Water leaves our aquarium filter through an elbow at the foot of each return pipe. We need the end piece that fits this elbow and sends the water forward over the tank.

The elbow is PVC-U, 25 mm outside. Its mouth faces forward, with a level axis. The socket is made for 20 mm pipe: 20.4 mm at the mouth, 20.1 mm at the root and 17 mm deep, with an 18 mm bore behind it. The joint is cemented for good.

From the elbow's mouth the piece may reach 30 mm forward, and it may hang no more than 15 mm below the axis. It passes 400 L/h at almost no pressure and must keep a clear bore of 13 mm. It is splashed all day at 5 to 35 °C. There are two on each filter, so 60,000 a year.

Since the joint is cemented to PVC-U, the spout is moulded in the same material, in a split tool with a core from each end.

A spigot of 20 mm enters the elbow by 16 mm and leaves 1 mm free at the root. It stops on a collar of 26 mm, slightly larger than the elbow's face, which sets the depth without a gauge. The collar reaches 22 mm forward.

With only a 16 mm bore the collar would be 5 mm thick and would sink as it cooled. It is therefore cored out to 22.5 mm for 19.5 mm of its length, which leaves a wall of 1.8 to 2 mm, close to the spigot's 2 mm. The bore steps down behind this and is 15.6 mm at its narrowest. Both cores have 0.6° of draft.

Were this core only 16 mm deep, with an 18 mm step behind it, the collar's last 6 mm, next to the elbow, would still be 4 to 5 mm thick, over twice the walls beside them, and would sink too. At 19.5 mm it leaves only a web of 2.5 mm at the stop.

The model, in OpenSCAD:

```openscad
// Spout. Its axis is z: the open front end is at z = 0, the elbow's mouth at z = 22, the spigot's tip at z = 38.

$fn = 96;

PIPE = 20;
BORE = 16;
SOCKET = 16;

EDGE = 0.5;
TAPER = 0.6;
SLEEVE_D = 26;
SPOUT_L = 22;
SPOUT_BORE = 22.5;
STEP = 2.5;  // the web at the stop, no thicker, so that it doesn't sink

eps = 0.01;

length = SPOUT_L;
step = length - STEP;
tip = length + SOCKET;

// Radius at the tip of a drafted core.
function narrowed(diameter, depth) = diameter / 2 - depth * tan(TAPER);

module cores() {
    rotate_extrude()
        polygon([
            [0, -eps],
            [SPOUT_BORE / 2, -eps],
            [SPOUT_BORE / 2, 0],
            [narrowed(SPOUT_BORE, step), step],
            [narrowed(BORE, tip - step), step],
            [BORE / 2, tip],
            [BORE / 2, tip + eps],
            [0, tip + eps]
        ]);
}

// A cylinder with both rims chamfered.
module sleeve(d, h, chamfer) {
    rotate_extrude()
        polygon([
            [0, 0],
            [d / 2 - chamfer, 0],
            [d / 2, chamfer],
            [d / 2, h - chamfer],
            [d / 2 - chamfer, h],
            [0, h]
        ]);
}

module adaptor() {
    difference() {
        union() {
            sleeve(SLEEVE_D, length, 2 * EDGE);
            cylinder(d = PIPE, h = tip);
        }
        cores();
    }
}

adaptor();
```
